A rotary table is driven by two air pistons side by side. Its rear cap closes their bores, crosses the air over and stops the pistons. Datum: joint face x = 0, outward positive; mid-width y = 0; base z = 0.

- Bores: 21 mm, at y ±16.5, z 18.5, with O-rings in the body round them.
- Air arrives at y ±25, z 33 through 3 mm passages, also with O-rings in the body round them. Each must feed the bore on the opposite side, and the two supplies must never mix.
- Each piston carries a rubber pad, 16 mm across and 3.5 thick. It must be squeezed by 0.17 mm when the piston's face rests at x = -4.16. The pad bulges to 17.5 mm.
- A knock puts 1,150 N on one pad. Air is 0.7 MPa, proof 1.2.
- M5 threads in the body: y ±12, z 34.5 and y ±26.5, z 5.5.
- Side switches, 4 mm round, pass at y ±32.6, z 11.5 and 25.5.
- Yearly need: 2,000.

The two air supplies have to cross inside one plate, so I stagger them. One cross drilling runs at x = 7.5, z = 20, the other at x = 4.5, z = 16.7, which keeps 1.15 mm of metal between the two supplies. Each starts from its own side, meets an upright drilling from the passage, and ends behind the opposite bore, where a 2 mm hole lets the air in. They are 44.7 mm deep. I make them 3.3 mm wide, since at 2.3 mm they would be 19 diameters deep. Pressed balls close every open end.

The pad has 3.33 mm left when squeezed, so its floor must lie at x = -0.83. That is a room 2.17 mm deep in a 3 mm spigot. Its 18 mm diameter leaves space for the bulge.

The cap is 11 mm thick, milled from 6061-T6 flat bar, cross-drilled in a jig and anodised. Over the pad's area the knock is only 5.7 MPa on the aluminium.

CAD program (CadQuery, mm):

```python
"""Rear cap."""

import math
import cadquery as cq

DRILL_POINT = 140
EDGE = 0.3
SIDES = (-1, 1)  # near and far, or front and rear
BODY_LENGTH, WIDTH, HEIGHT, CORNER_R = 103, 70, 40, 1
BODY_END = BODY_LENGTH / 2
BORE_D, BORE_Z = 21, 18.5
BORE_Y = 16.5
GROOVE_Z = (11.5, 25.5)
REAR_CAP = 11
CAP_SLOT_WIDTH, CAP_SLOT_DEPTH, CAP_SLOT_LIP = 5, 4.5, 0.4
UPPER_CAP_SCREW, LOWER_CAP_SCREW = (12, 34.5), (26.5, 5.5)
CAP_SCREWS = [(side * y, z) for y, z in (UPPER_CAP_SCREW, LOWER_CAP_SCREW) for side in SIDES]
M5_CLEARANCE = 5.5
CAP_CBORE_D = 9.5
CAP_CBORE_DEPTH = 5.2
SPIGOT_D, SPIGOT_LENGTH = BORE_D - 0.2, 3
PORT_Y = 25
PORT_Z = 33
BALL_SEAT_D = 2.47
BALL_SEAT_DEPTH = 3
BALL_MOUTH_D = 3
DROP_D = 2.3
DROP_X, NEAR_DROP_X = 4.5, 7.5  # from the joint face
CROSS_SEAT_D = 3.47
CROSS_SEAT_DEPTH = 13
CROSS_D = 3.3
NEAR_CROSS_Z = 20
FAR_CROSS_Z = 16.7
FEED_D, FEED_Y, FEED_SHIFT = 2, 8.5, 0.5  # holes from the drillings into the bores
OVERRUN = 1.2
REAR_DROPS = [(NEAR_DROP_X, -PORT_Y, NEAR_CROSS_Z), (DROP_X, PORT_Y, FAR_CROSS_Z)]
CROSSINGS = [(NEAR_DROP_X, -1, NEAR_CROSS_Z), (DROP_X, 1, FAR_CROSS_Z)]  # x, the side that it starts from, z
CROSS_DEPTH = WIDTH / 2 + FEED_Y + OVERRUN
MODULE = 1
TEETH = 18
BACKLASH = 0.04
PITCH_R = MODULE * TEETH / 2
RACK_END = 32.5
SWING = 190
MM_PER_DEGREE = math.radians(PITCH_R)
HALF_STROKE = SWING / 2 * MM_PER_DEGREE
END_GAP = BODY_END - SPIGOT_LENGTH - RACK_END - HALF_STROKE  # from a rack at the end of its stroke to the spigot
PAD_HEIGHT = 3.5
PAD_SQUEEZE, MESH_PLAY = 0.17, 2 * BACKLASH  # taken up at the rated pressure, so the pad touches by both before the end of the swing
PAD_ROOM_D, PAD_ROOM_DEPTH = 18, round(PAD_HEIGHT - PAD_SQUEEZE - MESH_PLAY - END_GAP, 2)  # the pad bulges here


def point_length(d, angle=DRILL_POINT):
    return d / 2 * math.tan(math.radians(90 - angle / 2))


def turned(*outline):
    """A solid of revolution about Z from its outline as (diameter, z)."""
    points = [(d / 2, z) for d, z in dict.fromkeys(outline)]
    return cq.Workplane("XZ").polyline(points).close().revolve(360, (0, 0, 0), (0, 1, 0))


def sink(at, normal, *steps):
    """The tool for a stepped hole, given as (diameter, depth) from its mouth, in a face with this normal."""
    tool = turned((0, 0), *[(d, -depth) for d, depth in steps], (0, -steps[-1][1]))
    return tool.newObject([tool.val().moved(cq.Location(cq.Plane(origin=at, normal=normal)))])


def drilled_hole(at, normal, d, depth):
    return sink(at, normal, (d, 0), (d, depth), (0, depth + point_length(d)))


def ball_drilling(at, normal, d, depth, seat_d, seat_depth):
    return sink(at, normal, (seat_d, 0), (seat_d, seat_depth), (d, seat_depth), (d, depth), (0, depth + point_length(d)))


# The joint face is x = 0
cap = (
    cq.Workplane("XY")
    .box(REAR_CAP, WIDTH, HEIGHT, centered=(False, True, False))
    .edges("|X")
    .fillet(CORNER_R)
    .faces("|X")
    .edges()
    .chamfer(EDGE)  # the outer edge, and the seam to the body
)

slot_places = [(side * WIDTH / 2, z) for side in SIDES for z in GROOVE_Z]
slots = (
    cq.Workplane("YZ")
    .pushPoints(slot_places)
    .rect(2 * CAP_SLOT_DEPTH, CAP_SLOT_WIDTH)
    .extrude(REAR_CAP)
    .pushPoints(slot_places)
    .polygon(4, CAP_SLOT_WIDTH + 2 * CAP_SLOT_LIP)
    .extrude(REAR_CAP)
)
cap = cap.cut(slots)

bores = [(side * BORE_Y, BORE_Z) for side in SIDES]
spigots = (
    cq.Workplane("YZ")
    .pushPoints(bores)
    .circle(SPIGOT_D / 2)
    .extrude(-SPIGOT_LENGTH)
    .copyWorkplane(cq.Workplane("YZ", origin=(-SPIGOT_LENGTH, 0, 0)))
    .pushPoints(bores)
    .circle(PAD_ROOM_D / 2)
    .cutBlind(PAD_ROOM_DEPTH)
    .faces("<X")
    .edges()
    .chamfer(EDGE)
)
cap = (
    cap.union(spigots)
    .copyWorkplane(cq.Workplane("YZ", origin=(REAR_CAP, 0, 0)))
    .pushPoints(CAP_SCREWS)
    .cboreHole(M5_CLEARANCE, CAP_CBORE_D, CAP_CBORE_DEPTH)
)

for x, y, z in REAR_DROPS:
    cap = cap.cut(drilled_hole((0, y, PORT_Z), (-1, 0, 0), FEED_D, x))
    # An upright air drilling, with a lead-in for its ball
    top = (x, y, HEIGHT)
    cap = cap.cut(ball_drilling(top, (0, 0, 1), DROP_D, HEIGHT - z, BALL_SEAT_D, BALL_SEAT_DEPTH))
    cap = cap.cut(sink(top, (0, 0, 1), (BALL_MOUTH_D, 0), (0, BALL_MOUTH_D / 2)))

for x, side, z in CROSSINGS:
    cap = cap.cut(
        ball_drilling((x, side * WIDTH / 2, z), (0, side, 0), CROSS_D, CROSS_DEPTH, CROSS_SEAT_D, CROSS_SEAT_DEPTH)
    )
    feed = (-SPIGOT_LENGTH, -side * FEED_Y, z - side * FEED_SHIFT)
    cap = cap.cut(drilled_hole(feed, (-1, 0, 0), FEED_D, SPIGOT_LENGTH + x))

result = cap
```
